Please design one small closure for the five drain holes of a hollow prosthetic hand, sintered in PA12. One hole is in the tip of the thumb and one in the pad of each finger. They let powder out after printing and are then shut for good.

All five have the same mouth. Measured from the skin inward, there is a seat 6 mm across and 3 mm deep, then a 4 mm hole on the same axis. Behind the seat the wall is only 1.2 mm thick in the fingers; in the thumb the hole runs on for about 4 mm.

The skin is rounded there and lies under a tight glove, so no edge may be felt. Wearers lean on these spots with up to 100 N, which must not drive the closure inside. The hand is washed, and the core has to stay dry. That makes 150 pieces a year for 30 hands.

Nobody opens these holes again, so the closure can be glued, with no thread or seal. It is sintered in PA12 together with the hand, upright so that it comes out round.

The head is 5.4 mm across, which leaves 0.3 mm all round for epoxy. It overlaps the 4 mm hole by 0.7 mm on every side. A lean therefore presses it onto the shoulder of the seat, and it can't go through even if the glue fails.

Its top is a dome of 4 mm radius that just reaches the skin and falls about 1 mm to the rim of the head. No edge stands out on a rounded fingertip, and epoxy fills the groove round it.

A pilot 3.4 mm across and 3 mm long guides the plug in, and adds a second glued length where the hole is long enough. It has the same 0.3 mm of room all round as the head, so it doesn't centre it: the plug may set up to 0.3 mm to one side, where the head still overlaps the hole by 0.4 mm. A 0.4 mm chamfer helps it find the hole.

The model, in FreeCAD:

```python
"""Thumb plug. A domed head, which stops on the shoulder of its seat, and a pilot in the drain. The fingers take the same plug."""

import FreeCAD as App
import Part
from FreeCAD import Vector

DRAIN_D = 4  # at the end of each digit's hollow, for the powder
PLUG_SEAT_D, PLUG_HEAD, PLUG_LENGTH, PLUG_DOME, PLUG_CHAMFER = 6, 3, 6, 4, 0.4
GLUE_GAP = 0.3

plug = Part.makeCylinder(PLUG_SEAT_D / 2 - GLUE_GAP, PLUG_HEAD, Vector(0, 0, -PLUG_HEAD))
plug = plug.common(Part.makeSphere(PLUG_DOME, Vector(0, 0, -PLUG_DOME)))
pilot = Part.makeCylinder(DRAIN_D / 2 - GLUE_GAP, PLUG_LENGTH - PLUG_HEAD, Vector(0, 0, -PLUG_LENGTH))
plug = plug.fuse(pilot).removeSplitter()
plug = plug.makeChamfer(PLUG_CHAMFER, [e for e in plug.Edges if abs(e.CenterOfMass.z + PLUG_LENGTH) < 1e-4])

result = plug
Part.show(result)
```
